Design the closing member, with its two stems, for a 3/4 inch sanitary butterfly valve. It turns 90 degrees in a rubber seat with a 15.75 mm bore, flat pads 5.7 mm from the pipe's axis and 9.2 mm stem holes. Along the stem from that axis, bushes of 12 mm bore lie from 12 to 27 mm on both sides; one side is closed at 28.5 mm. On the other, a handle hub begins at 36 mm with a 9.5 mm square socket, 14 mm deep, its mouth countersunk to 12 mm; a set screw at 41 mm meets one flat, at 45 degrees to the closing plate. The hub may apply 9.8 N m, and shut it carries 10 bar. Open, it must leave 40% of the bore's area free. The liquid may be steam at 121 °C, caustic or dilute acid, and wetted faces need Ra 0.8 µm. We need 5,000 a year.

One piece avoids a joint between disc and stems in the liquid. The rim is only 16.5 mm across against 11.95 mm stems, so turning from cold-drawn 316 bar makes only about 0.1 kg of chips; plate and square are then milled.

The spherical rim exceeds the seat's bore by 0.75 mm, and its edges are rounded to R 0.6 so that they don't cut the rubber. Shoulders at 6.1 mm press 0.4 mm into the pads. The stems are necked to 10 mm where the 9.2 mm holes seal.

The plate is 3.5 mm thick with R 3 blends, which leaves about 103 of 195 mm² free before the rubber is clamped. With all friction at the rim, about 70% of 9.8 N m crosses the section 2.5 mm from the centre: 120 MPa shear, or 208 MPa equivalent. Annealed 316 yields at 205 MPa, so the bar must be cold-drawn, and this weak spot needs a torque test.

The drive square is 9.4 mm, with its end chamfered 2 mm to find the socket. The short stem stops at 26 mm, clear of the blind end.

The model, in CadQuery:

```python
"""Disc."""

import cadquery as cq

LEAD = 1
BUSH_BORE = 12
BUSH_X = 12
DISC_D, PLATE_T, PLATE_W, PLATE_BLEND, RIM_R = 16.5, 3.5, 10, 3, 0.6  # the rim is held to 0.05 and polished to Ra 0.8
SHOULDER_X, SEAL_D, SEAL_X = 6.1, 10, 10  # the stems are necked where the seat seals on them
STEM_D, PIVOT_END, STEM_END, SQUARE = BUSH_BORE - 0.05, -26, 49.5, 9.5
SQUARE_PLAY = 0.1
SQUARE_LEAD = 2
SET_ANGLE = 45
HUB_X = 36


def stem_section(under=0):
    """Half section of both stems along X, made smaller by so much a side."""
    stem, seal = STEM_D / 2 - under, SEAL_D / 2 - under
    return [(PIVOT_END, 0), (STEM_END, 0), (STEM_END, stem), (BUSH_X, stem), (SEAL_X, seal),
            (-SEAL_X, seal), (-BUSH_X, stem), (PIVOT_END, stem)]


# two hollows leave the plate, with a spherical rim, between two round shoulders
hollow = (
    cq.Workplane("XY")
    .box(PLATE_W, DISC_D, 2 * DISC_D)
    .edges("|Z")
    .fillet(PLATE_BLEND)
    .translate((0, (PLATE_T + DISC_D) / 2, 0))
)
disc = (
    cq.Workplane("XY")
    .sphere(DISC_D / 2)
    .rotate((0, 0, 0), (0, 1, 0), 90)
    .cut(hollow)
    .cut(hollow.mirror("XZ"))
)
disc = (
    disc.faces("%SPHERE")
    .edges()
    .filter(lambda edge: abs(edge.Center().y) > RIM_R)
    .fillet(RIM_R)
    .intersect(cq.Workplane("XY").box(2 * SHOULDER_X, 2 * DISC_D, 2 * DISC_D))
)

# without the centre hole in the drive end
stems = (
    cq.Workplane("XY")
    .polyline(stem_section())
    .close()
    .revolve(360, (0, 0, 0), (1, 0, 0))
    .faces("<X")
    .chamfer(LEAD)
    .faces(">X")
    .chamfer(SQUARE_LEAD)
    .cut(cq.Workplane("XY").box(2 * SHOULDER_X, DISC_D, DISC_D))
)

# drive square, one flat toward the set screw
around_square = (
    cq.Workplane("YZ")
    .transformed(rotate=(0, 0, -SET_ANGLE), offset=(0, 0, HUB_X))
    .circle(STEM_D)
    .rect(SQUARE - SQUARE_PLAY, SQUARE - SQUARE_PLAY)
    .extrude(STEM_END - HUB_X)
)

result = disc.union(stems).cut(around_square)
```
